Each side of a gantry has a belt pulley driven from a central motor. This shaft carries one pulley and joins it to the drive.

Distances run inward from the outer face of the outer bearing:
- Two flanged ball bearings, 8 mm bore and 5 mm wide, sit with their outside faces at 0 and 30.7 mm. The shaft must be held endways between them and go in from outside.
- The belt's centre line is at 38.6 mm. The pulley has an 8 mm bore and an M3 set screw at 49.1 mm.
- A clamp coupling, 8 mm bore, starts at 52.1 mm. It must come off sideways without moving the shaft, and grips 7.5 mm.
- Torque is up to 1.15 N m, and belt pull up to 150 N.
- Speed is 250 rpm, in both directions.

The robot needs two, so 200 a year.

The pulley overhangs the inner bearing, so bending decides whether 8 mm is enough.

The shaft is turned from 303 stainless, 7.97 mm in diameter, to slide into the bearings and be set with retaining compound. A 10.5 mm head, 2 mm thick, stops against the outer bearing. At the inner bearing a groove takes a 0.7 mm clip. Head and clip hold the shaft both ways, and it still goes in from outside.

The groove, 6 mm across, is the weakest section: 150 N x 7.9 mm on 21 mm³ gives 56 N/mm². Torque leaves at the pulley and never reaches it. In the full shaft 1.15 N m makes about 12 N/mm².

The length under the head is 59.6 mm, which puts exactly 7.5 mm into the coupling. A milled flat, 7 mm long, lies under the set screw, so the screw's burr can't lock the pulley on. The entering end has a 0.5 mm chamfer.

The model, in FreeCAD:

```python
"""Stub shaft.

z runs outward from the end in the coupling; the outer face of the outer bearing, the brief's zero, is at z = 59.6, under the head.
BEAM_X, Y_BELT_X and COUPLING_X are measured from the gantry's middle."""

import FreeCAD as App
import Part
from FreeCAD import Vector

BELT_OFF = 9
HUB_SCREW = 10.5
BEAM_X = 200
Y_BELT_X = 208.5
TOWER_W = 46
POCKET_FLOOR = Y_BELT_X + BELT_OFF - BEAM_X
COUPLING_X = 171
COUPLING_L = 24
COUPLING_GRIP = 7.5
STUB_FROM, BEARING_FLANGE, CLIP_T = COUPLING_X + COUPLING_L - COUPLING_GRIP, 1.1, 0.7
JOURNAL = 7.97


def block(x, y, z):
    """A box between two values on each axis."""
    return Part.makeBox(max(x) - min(x), max(y) - min(y), max(z) - min(z), Vector(min(x), min(y), min(z)))


def both(half):
    return (-half, half)


def half_section(points):
    """The (radius, z) outline of a turned piece."""
    corners = [Vector(radius, 0, z) for radius, z in points]
    return Part.Face(Part.makePolygon(corners + corners[:1]))


STUB_L = BEAM_X + TOWER_W + BEARING_FLANGE - STUB_FROM  # under its head
STUB_GROOVE = BEAM_X + POCKET_FLOOR - BEARING_FLANGE - STUB_FROM

r, groove, flat = JOURNAL / 2, STUB_GROOVE - CLIP_T - 0.1, Y_BELT_X - HUB_SCREW - STUB_FROM
shaft = half_section([(0, 0), (r - 0.5, 0), (r, 0.5), (r, groove), (3, groove), (3, STUB_GROOVE), (r, STUB_GROOVE), (r, STUB_L), (5.25, STUB_L),
                      (5.25, STUB_L + 2), (0, STUB_L + 2)]).revolve(Vector(0, 0, 0), Vector(0, 0, 1), 360)
shaft = shaft.cut(block((3.5, 5), both(5), (flat - 3.5, flat + 3.5)))  # for the pulley's set screw

result = shaft
Part.show(result)
```
